- Closes the rear of a pump rack in a classroom dosing machine, carries its power board, and comes off for service.
- Opening to fill: x -270 to 59 between side walls, z 16 to 295 between base and top plate (x from the machine's middle, z from the bench). Its front face lies at y 240.
- Corner brackets in front of it take M4 at z 283, x -227, -105 and 17, and at z 180, x -258 and 47.
- Power board, 50 x 54: M3 at x 10 and 52, z 26 and 72.
- Three motor drivers inside fill z 144–200. Their screw terminals, x -228 to 30 and z 200–214, face the rear and must be reachable.
- Drivers and motors give off about 20 W.
- A 13 mm conduit, centred at y 234.5, z 106, enters through the right wall and ends at x 55. An 8 mm screw head stands out of the same wall at y 238, z 155.
- 50 a year.

This is a cover that must breathe and come away easily. I cut it by laser from 8 mm clear acrylic, without tabs: it drops between the walls with 0.25 mm of play at each side and at the top, and five bracket screws hold it.

Two windows make a chimney. Air enters at z 40–110 and leaves at z 126–265. The upper window runs from x -240 to 30, so it uncovers every terminal for a screwdriver. A 16 mm bar between the windows ties the two sides together.

The lower window stops at x -10, which leaves solid sheet behind the power board's four 3.4 mm holes.

The conduit reaches back to y 241 and the screw head above it to y 242, both into the sheet's space, so the right edge is notched from x 40 over z 92–164. Inner corners have 5 mm radii, because sharp ones start cracks in acrylic.

CAD program (FreeCAD, mm):

```python
"""Rack back, drawn flat: x is the machine's x, and y is its height z. Here z = 0 is the rear face, at the machine's y 248, and z = 8 the front face, at y 240."""

import FreeCAD as App
import Part
from FreeCAD import Vector

SHEET, PLAY = 8, 0.25  # sheets are gauged before they are cut, and taken within 0.2 of their size
M3_HOLE = 3.4
M4_HOLE = 4.5
FOOT_H = 8
FLOOR = FOOT_H + SHEET
CHEEK_X, TOWER_LEFT, TOWER_RIGHT = -270, 67, 270
RACK_RIGHT, TOWER_X = TOWER_LEFT - SHEET, (TOWER_LEFT + TOWER_RIGHT) / 2
CEILING = 295
TOP_R = 5
BACK_WINDOW, BACK_NOTCH = (-240, -10, 40, 110), (40, 92, 164)  # air inlet; way for the conduit
SERVICE_WINDOW = (-240, 30, 126, 265)  # lets the motors' and drivers' heat out, and a hand or screwdriver in to their terminals
BRACKET_HOLE = 12
PUMP_PITCH = 100
PUMP_X = [-205 + k * PUMP_PITCH for k in range(3)]
POWER_AT, POWER_W, POWER_H = (6, 22), 50, 54
POWER_HOLES = [(x, y) for y in (4, POWER_H - 4) for x in (4, POWER_W - 4)]


def rect(x0, x1, y0, y1, r=0):
    box = Part.makeBox(x1 - x0, y1 - y0, SHEET, Vector(x0, y0, 0))
    if r:
        upright = [e for e in box.Edges if abs(e.Vertexes[0].Z - e.Vertexes[1].Z) > SHEET / 2]
        box = box.makeFillet(r, upright)
    return box


def holes(points, d):
    return [Part.makeCylinder(d / 2, SHEET, Vector(x, y, 0)) for x, y in points]


# The holes for all bracket legs that lie on this panel.
BRACKET_HOLES = [(PUMP_X[1] + dx, CEILING - BRACKET_HOLE) for dx in (-122, 0, 122)]  # top back
BRACKET_HOLES += [(CHEEK_X + BRACKET_HOLE, 180), (RACK_RIGHT - BRACKET_HOLE, 180)]  # side back

panel = rect(CHEEK_X + PLAY, RACK_RIGHT - PLAY, FLOOR, CEILING - PLAY)
cutters = [
    rect(*BACK_WINDOW, TOP_R),
    rect(BACK_NOTCH[0], TOWER_X, *BACK_NOTCH[1:], TOP_R),
    rect(*SERVICE_WINDOW, TOP_R),
]
cutters += holes([(POWER_AT[0] + x, POWER_AT[1] + y) for x, y in POWER_HOLES], M3_HOLE)
cutters += holes(BRACKET_HOLES, M4_HOLE)

result = panel.cut(cutters)
Part.show(result)
```
